Design the flexible toothed cup of a 100:1 strain wave reducer. Datum: the face by which it sits on the output shaft, positive towards the motor.

The shaft offers a face 52 mm across, a 19.98 mm spigot, eight M8 threads on a 36 mm circle from 22.5°, and a 4 mm dowel 22 mm above the axis. A plate 52 mm across clamps the cup from inside.

A flexible bearing, 80 mm outside and 13 mm wide, lies inside from 30.5 to 43.5 mm. It presses the rim out by 0.44 mm at two opposite lobes, measured at its middle. Round the cup is a fixed gear from 27.5 to 47.5 mm: 202 straight teeth, module 0.4, 20°, shift 3.1, tips at 82.75 mm. It must slide over the unflexed cup.

The housing's bore is 86 mm, and a cover stands at 47.5 mm. Torque reaches 228 N m; the lobes turn at 3,000 rpm. We build 400 a year.

Two teeth fewer than the fixed gear gives 100:1, so the cup has 200. Its rim bends 100 times a second, which calls for strong steel kept thin: 42CrMo4, bought at 40 HRC and finished hard, so that no later heating distorts it.

The rim is 0.7 mm thick under the middle of the teeth and bends at about 60 MPa. The 0.45 mm wall shears at 228,000 / (2π × 40.2² × 0.45) = 50 MPa. The 0.5 mm diaphragm carries 96 MPa in shear where the boss's 1.5 mm fillet ends.

The cup is 44 mm long and flexes as a cone, most at the open end. Its teeth taper against that, from a shift of 3.18 to 2.65, by feeding the hob in. Tips ground to 82.7 mm pass through the fixed gear.

It is bored while the wall is thick, then turned outside on a plug. The boss is 3.2 mm thick. Its spigot bore centres it, so the dowel's hole has 0.3 mm of play.

CAD program (CadQuery, mm):

```python
"""Flexspline."""

import math
import cadquery as cq

DOWEL_PLAY = 0.3  # a pilot centres each gear member; its one dowel only clocks it
EDGE = 0.4
MOUTH = 0.3  # of holes and small pieces
WAVE_BEARING_OD = 80
WAVE_BEARING_W = 13
MODULE, PRESSURE_ANGLE = 0.4, 20
FLEX_TEETH = 200
FLEX_SHIFT = 3  # over the balls
INNER_TAPER, OUTER_TAPER = 0.025, 0.05  # shift lost in each mm towards the open end, before and behind the balls
FLEX_TIP_D = 82.7
CUP_L = 44
CUP_WALL = 0.45
CUP_R = 2
CUP_BORE = WAVE_BEARING_OD
CUP_D = CUP_BORE + 2 * CUP_WALL
DIAPHRAGM_T = 0.5
TOOTH_W, TOOTH_RAMP = 14, 2
RIM_EDGE = 0.2
BOSS_D, BOSS_T, BOSS_BORE, BOSS_R = 52, 3.2, 20, 1.5
BOSS_PCD = 36
BOSS_SCREWS = 8
BOSS_SCREW_START, BOSS_HOLE_D = 180 / BOSS_SCREWS, 8.4
BOSS_DOWEL_XY = (0, 22)
BOSS_DOWEL_D = 4
PLATE_T = 5
WAVE_INSET = 0.5  # of the bearing inside the cup's rim
BALLS_Z = CUP_L - WAVE_INSET - WAVE_BEARING_W / 2  # in the cup


def half_section(*corners):
    """The section of a turned piece, from corners given as (diameter, z)."""
    return cq.Workplane("XZ").polyline([(d / 2, z) for d, z in corners]).close()


def rims(piece, *places):
    """The round edges about the axis at the places given as (diameter, z)."""
    return piece.edges("%CIRCLE").filter(
        lambda e: any(abs(2 * e.radius() - d) < 1e-4 and abs(e.Center().z - z) < 1e-4 for d, z in places)
    )


def involute_outline(teeth, shift, inner_d, outer_d, chords=1):
    """Corners of an involute wheel between two diameters, a tooth on +X. One chord follows so short a flank within 0.01."""
    angle = math.radians(PRESSURE_ANGLE)
    base_d = MODULE * teeth * math.cos(angle)

    def half_tooth(d):
        local = math.acos(base_d / d)
        return (math.pi / 2 + 2 * shift * math.tan(angle)) / teeth + math.tan(angle) - angle - math.tan(local) + local

    flank = [inner_d + (outer_d - inner_d) * k / chords for k in range(chords + 1)]
    tooth = [(d, -half_tooth(d)) for d in flank] + [(d, half_tooth(d)) for d in reversed(flank)]
    return [(d / 2 * math.cos(a + k * math.tau / teeth), d / 2 * math.sin(a + k * math.tau / teeth)) for k in range(teeth) for d, a in tooth]


def flex_shift(z):
    """The profile shift of the cup's teeth at a place along it."""
    return FLEX_SHIFT - (z - BALLS_Z) * (INNER_TAPER if z < BALLS_Z else OUTER_TAPER)


def flex_teeth_section(z):
    """The cup's teeth as hobbed, before their tips are ground."""
    pitch_d = MODULE * (FLEX_TEETH + 2 * flex_shift(z))
    outline = involute_outline(FLEX_TEETH, flex_shift(z), pitch_d - 2.5 * MODULE, pitch_d + 2 * MODULE)
    return cq.Wire.makePolygon([cq.Vector(x, y, z) for x, y in outline], close=True)


def boss_holes(piece):
    """The screw and dowel holes that the cup's boss and the clamp plate share."""
    dowel_d = BOSS_DOWEL_D + DOWEL_PLAY
    return (
        piece.faces("<Z").workplane(origin=(0, 0, 0))
        .polarArray(BOSS_PCD / 2, BOSS_SCREW_START, 360, BOSS_SCREWS)
        .hole(BOSS_HOLE_D)
        .faces("<Z").workplane(origin=(*BOSS_DOWEL_XY, 0))
        .cskHole(dowel_d, dowel_d + 2 * MOUTH, 90, PLATE_T)
    )


# The flexible bearing springs the rim oval, 0.44 out at each lobe; it is drawn round, as it is cut
back, teeth_at = BOSS_T - DIAPHRAGM_T, CUP_L - TOOTH_W
cup = half_section(
    (BOSS_BORE, 0), (BOSS_D, 0), (BOSS_D, back), (CUP_D, back), (CUP_D, teeth_at - TOOTH_RAMP),
    (FLEX_TIP_D, teeth_at), (FLEX_TIP_D, CUP_L), (CUP_BORE, CUP_L), (CUP_BORE, BOSS_T), (BOSS_BORE, BOSS_T),
).revolve(360, (0, 0, 0), (0, 1, 0))
cup = rims(cup, (CUP_D, back)).fillet(CUP_R + CUP_WALL)
cup = rims(cup, (CUP_BORE, BOSS_T)).fillet(CUP_R)
cup = rims(cup, (BOSS_D, back)).fillet(BOSS_R)
cup = rims(cup, (CUP_BORE, CUP_L), (FLEX_TIP_D, CUP_L)).chamfer(RIM_EDGE)
cup = rims(cup, (BOSS_BORE, 0)).chamfer(EDGE)
cup = boss_holes(cup)
teeth = cq.Solid.makeLoft([flex_teeth_section(z) for z in (-1, BALLS_Z, CUP_L + 1)], True)

result = cup.intersect(cq.Workplane(obj=teeth))
```
